- Keeps a 14.5 kg battery down on the base plate of a driverless carrier; other parts hold it sideways and lengthwise.
- Datum: the base plate's top and the battery's middle.
- Battery: 364 wide, 124 long, 175 high. Foam pads of 4 mm on its top, 155 to each side, should be squeezed to 3.
- Plugs on both side faces reach from 19 to 56 mm ahead of the middle.
- Upright chassis plates stand beside the battery, with their outer faces at 195 to each side.
- A cover lies 183 above the base plate, which may be tapped.
- Net upward jolt: 142 N.
- Removed from above at each battery change. 500 a year.

The strap has to pass over the battery and also over the chassis plates beside it. A top hat of 2 mm DC01 does that: its legs stand 197 mm from the middle inside, 2 clear of the plates. The underside lies at 178, which squeezes the pads to 3 mm, and the top at 180 stays under the cover.

Width follows from the plugs: 36 mm reaches 18 ahead of the middle, 1 short of them. That is still strong enough. Half the jolt acts at each pad, 43 mm from the leg: 71 N × 43 mm on a section of 24 mm³ gives 127 MPa, even with the legs counted as hinges.

The feet turn outward, with one 5.5 mm hole each at 213 mm, where a driver reaches two M5 screws from above. Laser, four bends and powder coat make it, with no tool of its own.

The part in build123d (millimetres):

```python
"""Battery strap."""

from functools import cache
from build123d import *

SHEET_T = 2
BEND_R = 2.5
BATTERY, STRAP_W = (364, 124, 175), 36
PAD_GAP = 3
CLEAR = {3: 3.4, 4: 4.5, 5: 5.5, 6: 6.6, 8: 9, 10: 11}
LEAD_IN = 0.5


def both_sides(half):
    """A whole outline from its right half."""
    return [*half, *((-p[0], *p[1:]) for p in reversed(half))]


def outline(points, r=0):
    """A polygon of (x, y) or (x, y, corner radius); r is the radius of the other corners."""
    with BuildSketch(mode=Mode.PRIVATE) as sketch:
        turn = sum(a[0] * b[1] - b[0] * a[1] for a, b in zip(points, [*points[1:], points[0]]))
        Polygon(*[p[:2] for p in (points if turn > 0 else points[::-1])], align=None)
        for p in points:
            if radius := p[2] if len(p) > 2 else r:
                fillet(sketch.vertices().sort_by_distance((*p[:2], 0))[0], radius)
    return sketch.sketch


def bent_section(line):
    """The section, in XZ, of sheet that is bent along a centre line."""
    points = [Vector(*p) for p in line]
    ways = [(b - a).normalized() for a, b in zip(points, points[1:])]
    sides = {1: [], -1: []}
    for p, a, b in zip(points, [ways[0], *ways], [*ways, ways[-1]]):
        mitre, turn = Vector(-a.Y - b.Y, a.X + b.X) / (1 + a.dot(b)), a.cross(b).Z
        for s, side in sides.items():
            q = p + mitre * (s * SHEET_T / 2)
            side.append((q.X, q.Y, 0 if abs(turn) < 1e-6 else BEND_R + SHEET_T * (turn * s < 0)))
    return Plane.XZ * outline(sides[1] + sides[-1][::-1])


def top_hat(leg, foot, height):
    return both_sides([(leg, height - SHEET_T / 2), (leg, SHEET_T / 2), (foot, SHEET_T / 2)][::-1])


def drill(holes, z):
    """Through holes of (x, y, diameter, kind), entered from z. Seats get a lead-in, "sunk" holes take a countersunk head."""
    for d, kind in sorted({h[2:] for h in holes}):
        with Locations(*[(x, y, z) for x, y, *rest in holes if tuple(rest) == (d, kind)]):
            if kind == "seat":
                CounterSinkHole(d / 2, d / 2 + LEAD_IN, counter_sink_angle=90)
            elif kind == "sunk":
                CounterSinkHole(CLEAR[d] / 2, 1.12 * d, counter_sink_angle=90)
            else:
                Hole(d / 2)


def holes(points, d, kind="plain"):
    return [(x, y, d, kind) for x, y in points]


STRAP_LINE, STRAP_FEET = top_hat(198, 224, BATTERY[2] + PAD_GAP + SHEET_T), [(-213, 0), (213, 0)]


def hat(line, width, feet, top_holes=()):
    with BuildPart() as bracket:
        extrude(bent_section(line), width / 2, both=True)
        drill(holes(feet, CLEAR[5]) + list(top_holes), 0)
    return bracket.part


@cache
def make_battery_strap():
    return hat(STRAP_LINE, STRAP_W, STRAP_FEET)


result = make_battery_strap()
```
